A phone compartment with an opening 125 mm wide and 112 mm high needs a door, 4,000 a year, that shows no hinge and leaves gaps of at most 2.5 mm. From the hinge axis, upright and 5.15 mm inside the opening's right edge, a stop lip meets the door's back 2.75 mm forward of the axis, and a standard lock body, 19 mm across with 16 mm flats, sits 86.85 mm to the left at mid-height; nylon bushes of 5.5 mm diameter enter both ends of the hinge, with 1 mm collars and 1 mm of lift to allow above. A stiffener will be welded behind the door from 3.95 to 91.95 mm left of the axis, and 100 N may push on the free edge while the door is held at its open stop.

The hinge is the door's own edge, curled through 300 degrees to a 5.5 mm bore over the full height. From the front it looks like a rounded edge, and it takes the bushes directly.

The sheet is 1.2 mm DC01. Beyond the stiffener it bends alone, and the lock hole leaves 92.5 mm of height there: 100 x (118.65 - 91.95)/(92.5 x 1.2²/6) = 120 MPa, below the 140 MPa yield.

The leaf runs 118.65 mm from the axis, for a gap of 1.2 mm at each side. It is 109 mm high: 1 mm below for the collar and 2 mm above for collar and lift. The lock hole is 19.4 x 16.4 mm to allow for powder, and its flats keep the lock from turning. The free corners have a 1 mm radius. The blank is laser cut, curled on the brake and tumbled.

CAD program (FreeCAD, mm):

```python
"""Door. The hinge edge is curled about the z axis; z = 0 is the middle of the opening."""

import FreeCAD as App
import Part
from FreeCAD import Vector

OPENING_W, OPENING_H = 125, 112
DOOR_T = 1.2
GAP = 1.2
HEAD_GAP = 2
DOOR_CORNER = 1
CURL_BORE, CURL_ANGLE = 5.5, 300
COLLAR_T = 1
LOCK_INSET = 33
RIM_D = 22
LOCK_D = 19
LOCK_FLATS = 16
LOCK_PLAY = 0.4
CURL_R = CURL_BORE / 2 + DOOR_T
HINGE_INSET = GAP + CURL_R
LEAF_W, DOOR_H = OPENING_W - HINGE_INSET - GAP, OPENING_H - COLLAR_T - HEAD_GAP
DOOR_FOOT = COLLAR_T - OPENING_H / 2
LOCK_X = HINGE_INSET + LOCK_INSET - OPENING_W


def lock_body(play, length):
    """The standard 19 x 16 outline of a cam lock's body, or of its hole, extruded along y."""
    barrel = Part.makeCylinder((LOCK_D + play) / 2, length, Vector(0, 0, 0), Vector(0, 1, 0))
    flats = Part.makeBox(
        LOCK_FLATS + play, length, RIM_D, Vector(-(LOCK_FLATS + play) / 2, 0, -RIM_D / 2)
    )
    return barrel.common(flats)


leaf = Part.makeBox(LEAF_W, DOOR_T, DOOR_H, Vector(-LEAF_W, -CURL_R, DOOR_FOOT))
corners = [
    e
    for e in leaf.Edges
    if e.BoundBox.YLength > DOOR_T / 2 and abs(e.CenterOfMass.x + LEAF_W) < 0.001
]
leaf = leaf.makeFillet(DOOR_CORNER, corners)

foot = Vector(0, 0, DOOR_FOOT)
curl = Part.makeCylinder(CURL_R, DOOR_H, foot, Vector(0, 0, 1), CURL_ANGLE)
curl = curl.cut(Part.makeCylinder(CURL_BORE / 2, DOOR_H, foot))
curl = curl.rotated(Vector(0, 0, 0), Vector(0, 0, 1), -90)

lock_hole = lock_body(LOCK_PLAY, DOOR_T).translated(Vector(LOCK_X, -CURL_R, 0))

result = leaf.fuse(curl).cut(lock_hole).removeSplitter()
Part.show(result)
```
